We need the walls of a small box that covers a cable entry at the foot of a robot, between a steel panel and a lid.

- Datum: the box's centre on the panel; x across, y up.
- Inside, a cable frame of 58 × 147 mm stands 17 mm high, centred at x = 12.
- A circuit board of 92 × 108 mm hangs from the lid, centred at y = 14. Its cables need about 80 mm of depth for their loops.
- Two round sockets, 23 mm across the corners of their hexagons, stand on the panel at x = 73, y = 40 and −24. The panel is 184 mm high.
- M5 × 100 screws from the lid must reach the panel and press a 2 mm gasket at each end. The lid is 5 mm thick.
- Hosed down, IP65.
- 300 boxes a year.

The walls are the same at every depth, so they are a length of extruded 6063-T6, sawn to 85 mm. An extrusion die is cheap enough for 300 a year, and a closed tube has no seams to seal.

The section is 110 × 170 mm with 4 mm walls. Six screw channels are part of it, so the box itself needs no drilling. Four lie in lugs in the corners. Between the lugs 84 mm stay free, and the cable frame passes with 1 mm to spare. The other two sit in ears outside the long sides, where they take nothing from the board's room. They halve the distance between screws along the gaskets.

The channels are 7 mm wide for M5 screws, which leaves 1 mm all round for the scatter of an extrusion.

Lid, gaskets and box take 94 mm of the 100 mm screws, so 6 mm reach into the panel. The piece is tumbled and painted.

The part in build123d (millimetres):

```python
"""Data box. z = 0 is its end on the panel's gasket, 2 mm off the panel."""

import math
from build123d import *

LEAD = 1  # lead-in of pilots and seats
BOX = (110, 170)
BOX_DEEP = 85
BOX_WALL = 4
BOX_SCREWS = (96, 156)
BOX_EAR = (57, 6)  # a screw channel outside the middle of each long side: x, radius
BOX_CHANNEL, BOX_LUG = 7, 13  # the channels' bore leaves the M5 screws room for the extrusion's scatter; size of the corner lugs


def grid(pitch):
    return [Pos(i * pitch[0] / 2, j * pitch[1] / 2) for i in (-1, 1) for j in (-1, 1)]


def outline(corners):
    """A face in XY through corners (x, y) or (x, y, radius)."""
    points, ends = [Vector(*c[:2]) for c in corners], []
    for k, (corner, here) in enumerate(zip(corners, points)):
        if len(corner) == 2:
            ends.append((here,))
            continue
        back, on = (points[k - 1] - here).normalized(), (points[(k + 1) % len(points)] - here).normalized()
        half = math.acos(back.dot(on)) / 2
        leg = corner[2] / math.tan(half)
        ends.append((here + back * leg, here + (back + on).normalized() * (corner[2] / math.sin(half) - corner[2]), here + on * leg))
    edges = []
    for k, end in enumerate(ends):
        edges.append(Edge.make_line(ends[k - 1][-1], end[0]))
        if len(end) == 3:
            edges.append(Edge.make_three_point_arc(*end))
    face = Face(Wire(edges))
    return face if face.normal_at().Z > 0 else -face


def half_section(corners):
    """The same from corners (radius, z), to be revolved about Z."""
    return Plane.XZ * outline(corners)


def spun(corners, at=Pos()):
    return at * Rot(0, 0, 37) * Solid.revolve(half_section(corners), 360, Axis.Z)


def rod(d, z0, z1, at=Pos()):
    return at * Pos(0, 0, z0) * Rot(0, 0, 37) * Solid.make_cylinder(d / 2, z1 - z0)


def panel(w, h, r):
    return outline([(i * w / 2, j * h / 2, r) for i, j in ((-1, -1), (1, -1), (1, 1), (-1, 1))])


def machine(features):
    """Takes the features off the part that is being built."""
    tools = []
    for kind, at, d, depth, more in features:
        r = d / 2
        if kind == "face":
            tool = rod(d, 0, depth, at)
        elif kind == "pad":
            tool = at * Pos(-r, -more / 2) * Solid.make_box(d, more, depth)
        elif kind == "bore":
            tool = spun([(0, -depth), (r, -depth), (r, -LEAD), (r + LEAD, 0), (0, 0)], at)
        elif kind == "slot":
            tool = at * Solid.extrude(panel(more + d, d, r - 0.01), (0, 0, -depth))
        elif kind == "notch":
            tool = at * Solid.make_loft([Pos(0, 0, -z) * panel(more + d - 2 * z, d - 2 * z, r - z - 0.01).outer_wire() for z in (0, depth - 0.1)], True)
        elif kind == "tap":
            core = r - more / 2
            tool = spun([(0, -depth - 2 * more), (core, -depth - 2 * more), (core, -depth), (r, -depth), (r, 0), (0, 0)], at)
        else:
            tool = rod(d, -depth, 0, at)
        tools.append(tool)
    if tools:
        add(tools, mode=Mode.SUBTRACT)


BOX_HOLES = [(at.position.X, at.position.Y) for at in grid(BOX_SCREWS)] + [(side * BOX_EAR[0], 0) for side in (1, -1)]


def box_outline():
    (x, y), (ear, r) = (size / 2 for size in BOX), BOX_EAR
    side = [(x, -y, 7), (x, -r, 2), (ear + r, -r, r - 1), (ear + r, r, r - 1), (x, r, 2), (x, y, 7)]
    return outline(side + [(-u, -v, radius) for u, v, radius in side])


def box_section():
    """The extruded wall of the box, with six screw channels."""
    with BuildSketch() as sketch:
        add(box_outline())
        Rectangle(BOX[0] - 2 * BOX_WALL, BOX[1] - 2 * BOX_LUG, mode=Mode.SUBTRACT)
        Rectangle(BOX[0] - 2 * BOX_LUG, BOX[1] - 2 * BOX_WALL, mode=Mode.SUBTRACT)
        fillet(sketch.face().inner_wires()[0].vertices(), 3)
        with Locations(*BOX_HOLES):
            Circle(BOX_CHANNEL / 2, mode=Mode.SUBTRACT)
    return sketch.sketch


shape = box_section()
t = BOX_DEEP
windows = ()
holes = ()
features = ()

with BuildPart() as part:
    extrude(shape, t)
    for window in windows:
        extrude(window, t, mode=Mode.SUBTRACT)
    for at, d in holes:
        with Locations(at):
            Hole(d / 2)
    machine(features)

result = part.part
```
